This piece closes the lower end of a vertical ram, a square steel tube of 200 mm with 8 mm walls, and carries a hanging robot arm. Taking the ram's axis as datum, the arm's base is held by four M16 screws on a rectangle of 256 x 236 mm, which come from below and reach 20 mm past the joint, and is located by two 12 mm dowels at (145, 90) and (-145, -90). The joint must be flat and square to the ram's guides. The arm weighs under 2 kN and can tip the joint with about 1,030 N m when its shoulder drive peaks. In the direction of the 236 mm, a column passes 163 mm from the axis. Forty a year, in a welding shop.

The foot is a flat plate, 320 x 300 mm, laser-cut from S355 and welded under the tube. Half of 300 is 150 mm, so it passes the column with 13 mm to spare.

It is welded on with 5 mm extra and milled to 20 mm after stress relief; only then is its face square to the guides. For this cut the ram is clamped to the mill's table by its tube. The four 11 mm holes on a 130 mm square, inside the tube, can't hold it there: the screws' heads would lie on the very face that is milled. They can be left out.

At 20 mm thick it gives the M16 screws 20 mm of thread, or 1.25 diameters. The peak moment puts 1,030 / (2 x 0.236) = 2.2 kN on each screw of one side, little for an M16. The screws clamp and the dowels locate: their holes are reamed together with the arm's base once it is aligned, so a base can come off and return to the same place. There is also a 60 mm hole in the middle.

The model, in CadQuery:

```python
"""Ram foot."""

import cadquery as cq

FLANGE = 20
CLEAR = {3: 3.4, 4: 4.5, 5: 5.5, 6: 6.6, 8: 9, 10: 11, 12: 13.5, 16: 17.5, 20: 22}
DOWEL = 12
RAM_CLAMPS = (130, 130)
RAM_FOOT = (320, 300)
ARM_BOLTS = (256, 236)
BASE_DOWELS = (145, 90)
ARM_SCREW = 16

x, y = BASE_DOWELS

result = (
    cq.Workplane("XY")
    .box(*RAM_FOOT, FLANGE, centered=(True, True, False))
    .edges("|Z")
    .fillet(12)
    .faces(">Z")
    .workplane()
    .hole(60)
    .rarray(*RAM_CLAMPS, 2, 2)
    .hole(CLEAR[10])
    .rarray(*ARM_BOLTS, 2, 2)
    .hole(ARM_SCREW)
    .pushPoints([(x, y), (-x, -y)])
    .hole(DOWEL)
)
```
